A 1U enclosure hangs from the front rails of a 19-inch rack by one of these on each side, 8,000 a year, and also earths through them. The rack asks for 482.6 mm overall, M6 holes 465.1 apart across and 31.75 apart in height, 43.6 mm height at most, and 450 mm clear between the rails; the enclosure's sides are 438 apart, and each has two M4 threads at mid-height, 21 and 96 mm behind the ear's front face, whose screw heads and washers stand 3.6 mm proud. It must let the enclosure go at least 40 mm further back, and there each side carries 13 N at 182 mm and 15 N at 312 mm behind the rails without yielding; a hand in a rear corner can double the 15 N on one side.

The load is a moment: 13 × 182 + 15 × 312 = 7.0 N m, or 222 N at each rack screw. With a 12.6 mm lever and half the ear's height resisting, 2 mm mild steel sees about 190 MPa against a typical yield of 210. The corner case reaches 320, so it may yield. Both need a test. But 2.5 mm sheet would make 450.2 between the rails.

The angle is symmetrical about mid-height, so one piece turned over serves both sides, and a single pierce-and-blank die pays for itself. The brake then makes the one bend. Six 4.5 mm holes at 25 mm pitch match the two threads in three positions: 0, 25 and 50 mm back. The ear has 10.5 × 7 slots, which give the M6 screws sideways play. Powder coat covers it, except for the ear's back round the slots and the rims of the screw holes, where the earth path runs.

The model, in OpenSCAD:

```openscad
// Rack bracket. The same on both sides; the origin lies on the ear's face, where the leg meets the tray.

$fn = 96;

RACK_W = 482.6;
RACK_H = 43.6;
RACK_HOLES_X = 465.1;
RACK_HOLES_Z = 31.75;
EAR_SLOT = [10.5, 7];
EAR_R = 1;
BRACKET_T = 2;  // the ears carry the tray and a hand at work in it
BRACKET_L = 155;
SETBACK_FIRST = 21;
SETBACK_PITCH = 25;
SETBACK_HOLES = 6;
CLEAR_M4 = 4.5;
TRAY_W = 438;
SIDES = [-1, 1];

ear = (RACK_W - TRAY_W) / 2;
eps = 0.01;

// the bend, inside and outside
function bend(r, from, to, steps = 24) = [
    for (i = [0 : steps])
        let (a = from + (to - from) * i / steps)
            [2 * BRACKET_T + r * cos(a), 2 * BRACKET_T + r * sin(a)]
];

module profile() {
    polygon(concat(
        bend(2 * BRACKET_T, 180, 270),
        [[ear, 0], [ear, BRACKET_T]],
        bend(BRACKET_T, 270, 180),
        [[BRACKET_T, BRACKET_L], [0, BRACKET_L]]
    ));
}

// the corners of the ear and of the leg
module rounded_end(length) {
    hull() {
        translate([-eps, -RACK_H / 2])
            square([length - EAR_R + eps, RACK_H]);
        for (s = SIDES)
            translate([length - EAR_R, s * (RACK_H / 2 - EAR_R)])
                circle(r = EAR_R);
    }
}

module body() {
    intersection() {
        linear_extrude(height = RACK_H, center = true)
            profile();
        translate([0, BRACKET_L + eps, 0])
            rotate([90, 0, 0])
                linear_extrude(height = BRACKET_L + 2 * eps)
                    rounded_end(ear);
        translate([-eps, 0, 0])
            rotate([90, 0, 90])
                linear_extrude(height = ear + 2 * eps)
                    rounded_end(BRACKET_L);
    }
}

module ear_slot() {
    rotate([90, 0, 0])
        linear_extrude(height = BRACKET_T + 2 * eps)
            hull()
                for (s = SIDES)
                    translate([s * (EAR_SLOT[0] - EAR_SLOT[1]) / 2, 0])
                        circle(d = EAR_SLOT[1]);
}

module bracket() {
    difference() {
        body();

        for (s = SIDES)
            translate([(RACK_HOLES_X - TRAY_W) / 2, BRACKET_T + eps, s * RACK_HOLES_Z / 2])
                ear_slot();

        for (k = [0 : SETBACK_HOLES - 1])
            translate([-eps, SETBACK_FIRST + k * SETBACK_PITCH, 0])
                rotate([0, 90, 0])
                    cylinder(d = CLEAR_M4, h = BRACKET_T + 2 * eps);
    }
}

bracket();
```
